In a robot's forearm, a Ø20 pin comes through from the far side of a fork and needs support in the near side, an aluminium plate 8 thick with a Ø25 hole. Taking that plate's outer face as zero, the pin ends 2 inside and has an M8 thread in its end. The inner ring of a bearing on the pin begins 19 inside and must be clamped by the M8 screw's pull of about 16 kN. Shims will take up the fork's welded width. Half of a 15.5 kN load passes here, and 13 mm are free outside. Quantity is 100 a year.

The gap between a Ø20 pin and a Ø25 hole calls for a cup that slips over the pin's end. Turned from 42CrMo4 and plated, it is Ø24.98 outside with a bore of 20.04, so the wall is about 2.5 mm. Clamping puts 16 kN on the 132 mm² of its chamfered end, or 121 MPa.

The barrel is 19.5 long under the head. That is 0.5 more than the distance to the ring, and shims under the Ø32 head fill the difference. The 5 mm floor has a Ø9 hole for the screw and stays 1.5 clear of the pin's end, so the pull goes into the ring and not into the pin's end. The plate carries 7.75 kN on 25 × 8 mm, 39 MPa, which aluminium bears.

The part in OpenSCAD (millimetres):

```openscad
// Tail sleeve. z = 0 is the head's underside, which the shims hold 0.5 outside the plate's outer face; z points into the fork.

$fn = 96;

SHIM = 0.5;                       // a pack of shims, 0.2 to 0.8 as measured, takes up the fork's welded width
SEAT_LIP = 3;
SEAT_RIM = 5;
EYE_BEARING = [20, 42, 30];       // NNF 5004
PIN_D = 20;
PIN_SHOULDER = 25;
EYE_W = SEAT_LIP + EYE_BEARING[2] + SEAT_RIM;
FOREARM_W = 70;
CLEAR_8 = 9;

EYE_FACE = EYE_W / 2 - SEAT_LIP;  // from the fork's middle to the near end of the bearing's inner ring
journal = PIN_D;
shoulder = PIN_SHOULDER;
length = FOREARM_W / 2 + SHIM - EYE_FACE;

head_r = (shoulder + 7) / 2;
outer_r = (shoulder - 0.02) / 2;
inner_r = (journal + 0.04) / 2;
head_chamfer = 1;
end_chamfer = 0.3;

module cup() {
    rotate_extrude()
        polygon([
            [CLEAR_8 / 2, -4],
            [head_r - head_chamfer, -4],
            [head_r, -4 + head_chamfer],
            [head_r, 0],
            [outer_r, 0],
            [outer_r, length - end_chamfer],
            [outer_r - end_chamfer, length],
            [inner_r + end_chamfer, length],
            [inner_r, length - end_chamfer],
            [inner_r, 1],
            [CLEAR_8 / 2, 1]
        ]);
}

cup();
```
